Conveyor tables of three lengths carry drinks packs on a plastic mat that slides on strips. These cross members hold up the strips. Positions are from the table's centreline.

- Table sides: steel walls, 1,850 mm apart inside.
- Nine plastic strips run along the table, 200 mm apart from −800 to +800 mm, resting on the member's top.
- Each strip is held by M5 screws from above, on only two members of each table. On the others it slides as it grows with heat.
- The members stand up to 385 mm apart. Each carries up to 1.3 kN, spread over the middle 1,200 mm.
- Sag under load: up to 2 mm.
- Cables and the returning mat leave 75 mm of free depth below the strips.
- One piece for all three tables.
- Wiped down daily; 350 a year.

At 350 a year the member should be one saw cut and one row of holes. Hollow section of 40 × 60 mm with a 5 mm wall, in S235, fits into the 75 mm with 15 mm left. It is 1,850 mm long, welded between the table's sides and painted.

The load bends it with 650 × (925 − 300) = 406 N m, which is under 40 MPa. Sag decides the size instead: with 354,000 mm⁴, rounded corners counted, and free ends it is 1.9 mm, and the welded ends reduce that. The section stands upright for this reason.

The top wall has nine M5 threads, 200 mm apart. The 5 mm wall gives them one diameter of thread, so no nuts are needed inside the tube.

Only two members in each table use their threads. All are drilled the same, so any of them can go in any place.

The model, in build123d:

```python
"""Table bearer."""

from build123d import *

def grid(firsts, seconds):
    return [(a, b) for a in firsts for b in seconds]


def about(middle, half):
    return (middle - half, middle + half)


def extent(span):
    return span[1] - span[0]


def spaced(first, last, count):
    return [first + (last - first) * k / (count - 1) for k in range(count)]


SIDE_WALL = 5
TABLE_Y = 930
STRIPS_Y = spaced(-800, 800, 9)
ALONG = {"X": (1, 0, 0), "Y": (0, 1, 0), "Z": (0, 0, 1)}
CENTRE = [(0, 0)]


def prism(sketch, axis, span, mode=Mode.ADD):
    """Extrudes a sketch along an axis. Its two coordinates are (y, z) for X, (x, z) for Y and (x, y) for Z."""
    start = {"X": Plane.YZ.offset(span[0]), "Y": Plane.XZ.offset(-span[0]), "Z": Plane.XY.offset(span[0])}[axis]
    extrude(start * sketch, amount=extent(span), dir=ALONG[axis], mode=mode)


def circles(d, spots=CENTRE, bore=0):
    with BuildSketch() as sketch:
        with Locations(*spots):
            Circle(d / 2)
            if bore:
                Circle(bore / 2, mode=Mode.SUBTRACT)
    return sketch.sketch


def box_section(w, h, wall, centre=(0, 0)):
    with BuildSketch() as sketch:
        with Locations(centre):
            RectangleRounded(w, h, 2 * wall)
            RectangleRounded(w - 2 * wall, h - 2 * wall, wall, mode=Mode.SUBTRACT)
    return sketch.sketch


def holes(axis, d, span, spots=CENTRE):
    prism(circles(d, spots), axis, span, Mode.SUBTRACT)


with BuildPart() as tube:
    prism(box_section(40, 60, 5, (0, -30)), "Y", about(0, TABLE_Y - SIDE_WALL))
    holes("Z", 5, (-10, 0), grid((0,), STRIPS_Y))

result = tube.part
```
